Behind each wheel of an indoor robot lie boards and leads. This part keeps off them what the tyre throws up, and carries two sensors that watch for stairs. One design for left and right; 4,000 a year.

Datum: the axle, and distances outward from the gearbox's face.
- Tyre: 180 mm diameter, from 17.5 to 38.5.
- A bearing tube, 25 mm across, passes through the middle. Its flange, 40 mm across, and the screw heads on it reach out to 8.
- Motor bracket: outer face at 2, with two 3.2 mm holes 26 to either side and 6 below the axle.
- The body's inner wall lies 100 to 106 mm from the axle over the tyre.
- Two screw towers of the bottom shell, 12 mm across, rise to axle height: one 101.5 ahead of the axle and 27 from the gearbox's face, one 98 behind the axle and 36 from that face. A 7 mm boss of the body shell stands on each. Below axle height keep within 30 of the gearbox's face.
- Sensors: 9 x 10 x 3.5 mm, one ahead of and one behind the tyre. Each must see the floor in the tyre's track, at least 132 mm from the tyre's contact, which is the stopping distance.

A bowl with bosses and slanted seats asks for a moulding, and ABS is stiff enough for splashes and grit. The bowl follows the tyre at 2 mm, behind and around it, with a 1.6 mm wall, and reaches 1 mm past the tyre's outer face. It stops 38 mm below the axle, which leaves the tyre's foot free. Below axle height its rim ends at 29.

The sensors decide the ends. Each sits 89 mm from the axle and 34.5 below it, so 55.5 above the floor. Looking 45 degrees down, it meets the floor at 89 + 55.5 = 144.5 mm, 12.5 more than the stop takes.

Two bosses reach back to the bracket and take tapping screws through its holes. Five ribs, 1.1 mm thick, run outward on the back and keep the flat wall from drumming. The middle hole is 25.4 mm, close round the bearing tube, so little dirt gets past. The guard is symmetrical fore and aft, and fits either wheel.

The part in CadQuery (millimetres):

```python
"""Wheel guard. Keeps what the tyre throws up off the leads and boards, and carries an edge sensor at each end. The same piece on both sides. z runs outward along the axle, from the gearbox's face; y is up."""

import math
import cadquery as cq

AXLE_Z = 90
TRACK = 292
DRAFT, SHUT_DRAFT = 1, 3.5  # of moulded walls, and of edges along which a mould's halves shut on each other
STEEL = 2
MOTOR_X = 118
HUB_FACE = 36
TYRE_W = 21
WHEEL_WALL = 2.5
WHEEL_MID = TRACK / 2 - MOTOR_X
GUARD_T, GUARD_GAP, GUARD_LOW, GUARD_SHORT, GUARD_HOLE_D, GUARD_RIB_R = 1.6, 2, -38, 29, 25.4, 60
GUARD_SCREWS = [(26, -6), (-26, -6)]
EDGE_SENSOR, EDGE_AT, EDGE_LOOK = (9, 10, 3.5), (89, -34.5), 45  # it sees the floor 144 ahead of the tyre's contact, in the tyre's track
PILOT = {2.2: 1.7, 2.9: 2.3}  # holes for thread-forming screws


def tan(degrees):
    return math.tan(math.radians(degrees))


def polar(radius, degrees):
    return radius * math.cos(math.radians(degrees)), radius * math.sin(math.radians(degrees))


def pad(at, w, h, r, length, draft):
    """A rounded rectangle on a plane, raised along its normal; with draft it grows."""
    g = length * tan(draft)
    start = cq.Sketch().rect(w, h).vertices().fillet(r)
    end = cq.Sketch().rect(w + 2 * g, h + 2 * g).vertices().fillet(r + g)
    return cq.Workplane(at).placeSketch(start, end.moved(cq.Location((0, 0, length)))).loft(ruled=True)


UP = (0, 0, 1)

RIM_IN = WHEEL_MID - TYRE_W / 2
WHEEL_FACE = HUB_FACE + WHEEL_WALL
GUARD_Z, GUARD_RIM = RIM_IN - GUARD_GAP, WHEEL_FACE + 1
GUARD_EDGE = cq.Plane((0, GUARD_LOW, GUARD_Z - GUARD_T), (1, 0, 0), (0, 1, tan(SHUT_DRAFT)))  # its lower edge


def guard_bowl(out=0.0):
    """The wheel's room, grown by out."""
    r, low = AXLE_Z + GUARD_GAP + out, GUARD_Z - out
    profile = (
        cq.Sketch()
        .polygon([(0, low), (r - 0.05, low), (r + 0.2, GUARD_RIM), (0, GUARD_RIM), (0, low)])
        .vertices("<Y and (not <X)")
        .fillet(5 + GUARD_GAP + out)
    )
    return cq.Workplane("XZ").placeSketch(profile).revolve(360, (0, 0, 0), (0, 1, 0))


def guard_relief():
    """Under the axle the rim is short, and passes the bottom shell's towers."""
    return pad(cq.Plane((0, 2 - AXLE_Z, GUARD_SHORT), (1, 0, 0), UP), 3 * AXLE_Z, 2 * AXLE_Z, 1, GUARD_RIM, 3)


def edge_seat(end):
    """At either end of the guard; z is the sensor's line of sight, down and away from the tyre."""
    u, v = polar(1, -EDGE_LOOK)
    return cq.Plane((end * EDGE_AT[0], EDGE_AT[1], GUARD_SHORT - EDGE_SENSOR[1] / 2), (-end * v, u, 0), (end * u, v, -tan(0.6)))


back, (along, across, _) = GUARD_Z - GUARD_T, EDGE_SENSOR

guard = guard_bowl(GUARD_T)
for seat in map(edge_seat, (1, -1)):
    foot = cq.Plane((seat.origin.x, seat.origin.y, GUARD_SHORT - across), seat.xDir, UP)
    beyond = cq.Workplane(seat).rect(40, 40).extrude(20)
    guard = guard.union(pad(foot, along, 12, 0.3, across, DRAFT).cut(beyond))
guard = guard.cut(guard_bowl()).cut(guard_relief())
guard = guard.cut(cq.Workplane(GUARD_EDGE).rect(4 * AXLE_Z, 4 * AXLE_Z).extrude(-AXLE_Z))

screws = cq.Workplane("XY", origin=(0, 0, STEEL)).pushPoints(GUARD_SCREWS)
guard = guard.union(screws.circle(5.8 / 2).extrude(back - STEEL + 0.5, taper=-0.5))
for angle in (*(math.degrees(math.atan2(y, x)) for x, y in GUARD_SCREWS), 40, 90, 140):
    rib = cq.Plane((*polar((GUARD_RIB_R + 15) / 2, angle), back - 4), (*polar(1, angle), 0), UP)
    guard = guard.union(pad(rib, GUARD_RIB_R - 15, 1.1, 0.3, 4.5, DRAFT))

guard = guard.cut(cq.Workplane("XY", origin=(0, 0, back)).circle(GUARD_HOLE_D / 2).extrude(GUARD_T))
pilots = cq.Workplane("XY", origin=(0, 0, STEEL)).pushPoints(GUARD_SCREWS)
guard = guard.cut(pilots.circle((PILOT[2.9] + 0.05) / 2).extrude(back - STEEL, taper=0.55))

result = guard
```
